One corner of a vibration-isolated tool stands on the ball end of a steel rod, at the bottom of a tube in an air piston. As the tool sways, the piston tips under the ball. This part lies between ball and tube.

- Tube: aluminium, 22 mm bore with a flat floor, open only at the top, about 150 mm deep
- Ball: 15.875 mm in diameter, hardened bearing steel; its centre belongs 14 mm above the floor, on the axis
- Load: up to 4.9 kN, always downward
- Tilt between rod and tube: 0.9° each way, in motions down to micrometres, so friction must be very low; the ball must return to the middle
- No dents after years of standing in one place
- Must come out for inspection without taking the tube apart
- 160 pieces a year

A socket that fits the ball would slide, and its friction would pass on the smallest floor motions. So the ball rolls in a wider cup, which also brings it back to the middle. At 0.9° the contact moves only about 0.3 mm.

The cup's radius follows from the load. With 12.7 mm against the ball's 7.94 mm, 4.9 kN gives a contact pressure of about 3000 MPa. On a flat seat it would be near 5900 MPa, which dents even bearing steel. A 25.4 mm ball mill cuts this radius directly.

I turn the seat from 100Cr6, harden it through to 60 HRC, then lap and polish the cup, because roughness there would be felt as friction.

It is 10 mm high, with 6.1 mm of steel under the cup. That spreads the load over the soft aluminium floor at about 16 MPa. At 21.85 mm across it drops into the bore with 0.15 mm of play, and a magnet lifts it out again.

The model, in CadQuery:

```python
"""Rod seat. A hardened cup, in which the rod's ball rolls at about 3000 MPa under 4.9 kN. It drops into the tube, and a magnet lifts it out."""

import cadquery as cq

WELL_BORE = 22
SEAT_D = WELL_BORE - 0.15
SEAT_H = 10
SEAT_R = 12.7
SEAT_BALL = 14
ROD_D = 15.875

cup = cq.Workplane("XY", origin=(0, 0, SEAT_BALL - ROD_D / 2 + SEAT_R)).sphere(SEAT_R)

seat = (
    cq.Workplane("XY")
    .circle(SEAT_D / 2)
    .extrude(SEAT_H)
    .faces("<Z")
    .edges()
    .chamfer(1)
    .cut(cup)
)

result = seat
```
